Two uprights on the back wall of a gas cabinet carry a cross-piece that holds the cylinders. The cross-piece must be movable in height.

- The back wall is 1 mm steel, too thin to take the pull alone. The floor is 3 mm and the ceiling 2 mm steel, 1524 apart; both may be cut to suit. The ceiling keeps gas from the electrics above it, so any cut in it must be sealed.
- Each upright is centred 335 from the cabinet's middle.
- The cross-piece's rear face stands 32 in front of the wall. It is held to each upright by two M6 bolts, one above the other, 50 apart, with nuts behind.
- Its centre must be adjustable from 450 to 1200 above the floor in steps of 50.
- Pull: 300 N forward on each upright, at any of those heights.
- Left and right should be the same part. 800 a year.

With a wall of only 1 mm, the upright has to work as a beam between floor and ceiling. I fold 2 mm DC01 into a channel 32 × 32 mm and 1520 long. A 300 N pull at mid-height gives 114 Nm, and at a bolt hole that makes about 67 MPa.

A tab 10 mm wide and 10 long at each end of the web stands in a slot in floor or ceiling and takes the end load. Polyurethane sealant fills the ceiling's slot round the tab. Five rivets through the rear flange keep the channel against the wall.

The front flange has twenty 6.6 mm holes at 50 mm pitch, so the cross-piece moves one hole at a time. The open side lets a hand reach the nuts.

All holes lie symmetrically about mid-length. Turned end for end, the same rail serves the other side with its opening still outward. It is laser cut, bent and powder coated.

The model, in FreeCAD:

```python
"""Rail. Open toward +x, with its rear flange against the wall at y = 0. The channel's lower end, 2 above the floor, is at z = 0."""

import FreeCAD as App
import Part
from FreeCAD import Vector

MID = 2
THICK = 3
RIVET_HOLE = 4.3
M6_HOLE = 6.6
RAIL_W = 32
RAIL_L = 1520
RAIL_PITCH = 50
TAB_Y = -22
TAB_W = 10
TAB_L = 10
RAIL_RIVETS, RAIL_HOLES = range(40, RAIL_L, 360), range(285, RAIL_L - 250, RAIL_PITCH)


def block(x, y, width, depth, radius):
    """A bar as long as the rail, with its upright edges at x rounded."""
    bar = Part.makeBox(width, depth, RAIL_L, Vector(x, y, 0))
    edges = [e for e in bar.Edges
             if abs(e.Length - RAIL_L) < 1e-3 and abs(e.CenterOfMass.x - x) < 1e-3]
    return bar.makeFillet(radius, edges)


def pierce(shape, y, d, points, reach=THICK):
    """Holes through the sheet that lies at y."""
    holes = [Part.makeCylinder(d / 2, 2 * reach, Vector(x, y - reach, z), Vector(0, 1, 0))
             for x, z in points]
    return shape.cut(Part.makeCompound(holes))


x = RAIL_W / 2
outside = block(-x, -RAIL_W, RAIL_W, RAIL_W, 2 * MID)
inside = block(-x + MID, -RAIL_W + MID, RAIL_W, RAIL_W - 2 * MID, MID)
tab = Part.makeBox(MID, TAB_W, RAIL_L + 2 * TAB_L, Vector(-x, TAB_Y - TAB_W / 2, -TAB_L))

rail = outside.cut(inside).fuse(tab).removeSplitter()
rail = pierce(rail, 0, RIVET_HOLE, [(0, z) for z in RAIL_RIVETS])
rail = pierce(rail, -RAIL_W, M6_HOLE, [(0, z) for z in RAIL_HOLES])

result = rail
Part.show(result)
```
